Close the open side of a surge cartridge's PA6 V0 case, 49.8 x 44.8 mm with a bowed front, for good: 200,000 a year, two per device, in air up to 70 °C, with 1.5 mm of room outside the case's edge. Taking x forward from the rear, y down from mid-height and depth inward from that edge, the case has walls 1.3 mm thick, an inner well against the rear one, with 1 mm walls and faces at y = ±17.6 and x = 40.2, and two 6 mm wide blades centred at x = 13 that lie 5 mm deep in open slots through its walls and must not lift. A lever on a 2 mm post at (3.9, 4), its near face 6.6 mm deep, must stay on the post; when tripped, its lower edge stops on a line from the post sloping 26° down, where an arc of up to 500 A at 600 V DC must be kept from the earth lead below that line, down to resin 8.4 mm deep.

Besides closing the case, this part has to hold the blades and lever in place and block an arc, so all these jobs are moulded onto one plate. PA6 V0 matches the case, which lets the two be welded ultrasonically, and it resists burning. The plate is 1.4 mm thick, within the 1.5 mm of room.

Low rims, 1.2 mm deep, fit inside the well with 0.1 mm of play and locate the lid for welding. With this play alone nothing would melt, so each rim has a step at its root, 0.6 mm deep, that overlaps the wall beside it by 0.4 mm and melts as the lid is pressed home; weld trials must confirm its size. The well's thin walls would bend away from the step, so the welding fixture must back them from outside, through the slits round the case's catches. Four keepers fill the blade slots and end 0.15 mm from the blades. A ring round the lever's post, bored 2.2 mm, stops 0.2 mm short of the lever, which stays free to turn.

A wall 1 mm thick hangs 8.2 mm down along the 26° line and ends 0.2 mm above the resin. The tripped lever's edge comes to about 0.1 mm from it, so the arc is pinched there. Whether this breaks 500 A must be tested.

The earth lead behind must be screened beside the post too. A wall that started 3.3 mm from the post's centre would leave the arc a way 1.2 mm wide beside the ring, and the ring stands 0.5 mm from the case's rear wall. So the wall starts 2.5 mm from the centre, 0.2 mm clear of the lever's hub, and two ribs, 1 mm thick and as deep as the ring, run from the ring, one into the wall and one to 0.1 mm from the rear wall. Where the lid can't reach, two gaps stay open: one 0.6 mm high below the hub, over the resin, and one about 0.3 mm wide between the hub and the case's rear wall; the test must also show that no arc takes either.

The part in OpenSCAD (millimetres):

```openscad
// Lid. x and y are the brief's; z runs outward from the case's closed side, so the case's edge is at z = LID_Z (16.4) and depth runs toward -z.

$fn = 96;

WALL = 1.4;
DRAFT = 0.5;
SEAM = 0.1;
PLAY = 0.2;
BAY_Y = 20.2;
FORK_Y = 40.3;
BLADE_T = 1;
CATCH_L = 2.8;
CASE_L = 49.9;
CASE_Y = 22.4;
CASE_T = 17.8;
CASE_WALL = 1.3;
FRONT_R = 180;
LID_Z = CASE_T - WALL;
TONGUE_TIP = FORK_Y - BAY_Y - CATCH_L / 2;
MOV_T = 4.5;
FOIL = 0.5;
MOV_TOP = WALL + FOIL + MOV_T;
WELL_X = 40.2;
WELL_Y = 17.6;
RIB = 1;
POT_Z = 8;
PIVOT = [3.9, 4];
PIN_D = 2;
HUB_R = 2.3;
DECK = 10.4;
SWING = 26;
PAD_H = 1.5;
SOLDER_T = 0.2;
PAD_TOP = MOV_TOP + FOIL + PAD_H;
LEVER_Z = PAD_TOP + SOLDER_T;
LEVER_T = 1.2;
SHUTTER_R = 38;
SHANK_X0 = 10;
SHANK_X1 = 16;
EDGE_R = 0.4;
eps = 0.01;

module rect(x0, x1, y0, y1) {
    translate([min(x0, x1), min(y0, y1)])
        square([abs(x1 - x0), abs(y1 - y0)]);
}

// Extrudes a convex outline down from the lid, with flanks that draw in from it.
module drafted(depth) {
    hull() {
        translate([0, 0, LID_Z])
            linear_extrude(eps) children();
        translate([0, 0, LID_Z - depth])
            linear_extrude(eps) offset(delta = -depth * tan(DRAFT)) children();
    }
}

module rounded(r) {
    offset(r = r) offset(delta = -r) children();
}

module case_outline(inset = 0) {
    hull() {
        rounded(max(1 - inset, 0.6))
            rect(inset, CASE_L / 2, inset - CASE_Y, CASE_Y - inset);
        rounded(2.2 - inset)
            intersection() {
                rect(CASE_L / 2, CASE_L, inset - CASE_Y, CASE_Y - inset);
                translate([CASE_L - FRONT_R - SEAM, 0])
                    circle(FRONT_R - inset, $fn = 720);
            }
    }
}

// plate with a rounded upper edge
module plate() {
    hull() {
        translate([0, 0, LID_Z])
            linear_extrude(eps) case_outline(SEAM);
        for (a = [0 : 7.5 : 90])
            translate([0, 0, CASE_T - EDGE_R * (1 - sin(a)) - eps])
                linear_extrude(eps)
                    offset(delta = -EDGE_R * (1 - cos(a))) case_outline(SEAM);
    }
}

// locates the lid for welding; the steps at its root overlap the case's walls and melt
module rim() {
    step = 0.6;
    melt = 0.4;
    drafted(1.2) rect(CASE_WALL + SEAM, CASE_WALL + RIB, 1 - WELL_Y, 0);
    drafted(step) rect(CASE_WALL - melt, CASE_WALL + RIB / 2, 1.2 - WELL_Y, -0.2);
    for (s = [1, -1]) {
        drafted(1.2)
            rect(TONGUE_TIP, WELL_X - SEAM, s * (WELL_Y - RIB), s * (WELL_Y - SEAM));
        drafted(step)
            rect(TONGUE_TIP + 0.2, WELL_X - SEAM - 0.2, s * (WELL_Y - RIB / 2), s * (WELL_Y + melt));
    }
}

// hold the blades down
module keepers() {
    for (s = [1, -1], y = [[WELL_Y, WELL_Y + RIB], [CASE_Y - CASE_WALL, CASE_Y - SEAM]])
        drafted(LID_Z - (DECK + BLADE_T + 0.15))
            rect(SHANK_X0, SHANK_X1, s * y[0], s * y[1]);
}

// keeps the lever on its post; two ribs shut the arc's ways round the ring
module boss() {
    depth = LID_Z - (LEVER_Z + LEVER_T + PLAY);
    draw = depth * tan(DRAFT);
    r_out = PIN_D / 2 + 1.1;
    r_in = PIN_D / 2 + SEAM;
    translate([PIVOT[0], PIVOT[1], LID_Z])
        rotate_extrude()
            polygon([
                [r_in + draw, -depth], [r_out - draw, -depth],
                [r_out, 0], [r_out, eps], [r_in, eps], [r_in, 0]
            ]);
    r_mid = (r_in + r_out) / 2;
    drafted(depth)      // into the barrier
        translate(PIVOT) rotate(SWING)
            rect(r_mid, HUB_R + 0.7, 0, RIB);
    drafted(depth)      // to the case's rear wall
        rect(CASE_WALL + SEAM, PIVOT[0] - r_mid, PIVOT[1] - RIB / 2, PIVOT[1] + RIB / 2);
}

// the tripped lever closes on this wall, which also screens the earth lead and starts just clear of the lever's hub
module barrier() {
    drafted(LID_Z - (POT_Z + PLAY))
        intersection() {
            translate(PIVOT) rotate(SWING)
                rect(HUB_R + PLAY, SHUTTER_R, 0.05, 0.05 + RIB);
            rect(0, WELL_X, 0, WELL_Y - PLAY);
        }
}

union() {
    plate();
    rim();
    keepers();
    boss();
    barrier();
}
```
